A robot's tool head tilts between two cheeks. On one side it needs a hollow journal, through which a fast shaft brings the drive for the tool. Distances run outward from the head's centre along the tilt axis.

- Head: face at 38 mm, bore 36 mm across and 19 deep, four M3 threads on a 44 mm circle. Outside the threads, a 49 × 1.5 mm O-ring lies in a groove in this face and seals the joint against water.
- Cheek: ball bearing 60 × 75 × 7 from 46 to 53; lip seal for a 55 mm track from 39.5 to 45.5.
- Drive shaft: two ball bearings 10 × 22 × 6, at 26 to 32 and 52 to 58. The outer one must slide, pushed by a wave washer that needs 1.6 mm. Between them the shaft is 13 mm, with a seal 19 mm outside and 3 wide, to keep grease in the head.
- A pulley on the shaft starts at 61.
- Radial load up to 1,100 N; the shaft runs at 5,000 rpm.
- Tilt ±140°. Water jets outside. Yearly number: 1,500.

Everything here is round and must run true to one axis, so the trunnion is turned. C45 carries the bearing seats and the seal's track, and nickel plating protects it from water.

From the head outward, the outside steps up: a 36 mm spigot centres it in the bore, a 55 mm track serves the lip seal, and a 60 mm seat takes the large bearing. That bearing is pressed on from the head's side and stops at a 63 mm shoulder. The piece ends at 58 mm, 3 mm short of the pulley.

Inside, the first small bearing is pressed in at the head's end, with the shaft seal behind it. The outer seat is 22.01 mm, so its bearing can slide. A step to 17 mm at 50.4 mm gives the wave washer its 1.6 mm and still clears the shaft by 2 mm.

Four screws pass lengthwise from the outer face. Their heads are sunk in wells 6 mm deep, so nothing stands out toward the pulley.

The model, in FreeCAD:

```python
"""Trunnion."""

import math
import FreeCAD as App
import Part
from FreeCAD import Vector

UP = Vector(0, 0, 1)
LEAD_IN = 0.5  # chamfer of seats, spigots and shaft ends
PILOT_PLAY = 0.04  # off the diameter of a spigot
TIGHT = 0.01
SLIGHT = 0.005  # onto a small bearing's journal (k5), and off its seat (K6)

BEARING_6712, BEARING_6900, CHEEK_SEAL, SHAFT_SEAL = (60, 75, 7), (10, 22, 6), (55, 68, 6), (13, 19, 3)
TILT_HALF = 38
TRUNNION_SEAT_D = 36
WAVE_ROOM = 1.6

# Turned pieces: (diameter, z where the step ends), upward
BEVEL_SHAFT = [(8, 24.3), (BEARING_6900[0] + SLIGHT, 32), (SHAFT_SEAL[0], 52), (BEARING_6900[0] + SLIGHT, 60.7), (8, 72)]
TRUNNION_Z0 = 26
TRUNNION_OUTSIDE = [(TRUNNION_SEAT_D - PILOT_PLAY, TILT_HALF), (CHEEK_SEAL[0], 46), (BEARING_6712[0] + TIGHT, 53), (63, 58)]
TRUNNION_INSIDE = [(BEARING_6900[1] - SLIGHT, BEVEL_SHAFT[1][1]), (SHAFT_SEAL[1], 37),
                   (17, BEVEL_SHAFT[2][1] - WAVE_ROOM), (BEARING_6900[1] + TIGHT, 58)]

# Holes: (diameter, depth)
TRUNNION_BOLTS = (3.4, 21)
TRUNNION_WELLS = (6.2, 6)


def ring(centre, circle, count):
    """Evenly spaced points; they straddle the x axis."""
    angles = [math.radians(180 / count + 360 * k / count) for k in range(count)]
    return [centre + Vector(circle / 2 * math.cos(a), circle / 2 * math.sin(a), 0) for a in angles]


def contour(z0, steps, inner=False):
    """Points (radius, z) along stepped diameters, with every outer corner chamfered."""
    out, side = [], -1 if inner else 1
    for k, (d, z1) in enumerate(steps):
        r, start = d / 2, steps[k - 1][1] if k else z0
        below = steps[k - 1][0] if k else None
        above = steps[k + 1][0] if k + 1 < len(steps) else None
        for z, way, other in ((start, 1, below), (z1, -1, above)):
            if other is None or (d - other) * side > 0:
                out += [(r - side * LEAD_IN, z), (r, z + way * LEAD_IN)][::way]
            else:
                out.append((r, z))
    return out


outside = contour(TRUNNION_Z0, TRUNNION_OUTSIDE)
inside = contour(TRUNNION_Z0, TRUNNION_INSIDE, True)
points = [Vector(r, 0, z) for r, z in outside + inside[::-1]]
half_section = Part.Face(Part.makePolygon(points + [points[0]]))
part = half_section.revolve(Vector(0, 0, 0), UP, 360)

for d, depth in (TRUNNION_BOLTS, TRUNNION_WELLS):
    part = part.cut([Part.makeCylinder(d / 2, depth, p, -UP) for p in ring(UP * 58, 44, 4)])

result = part
Part.show(result)
```
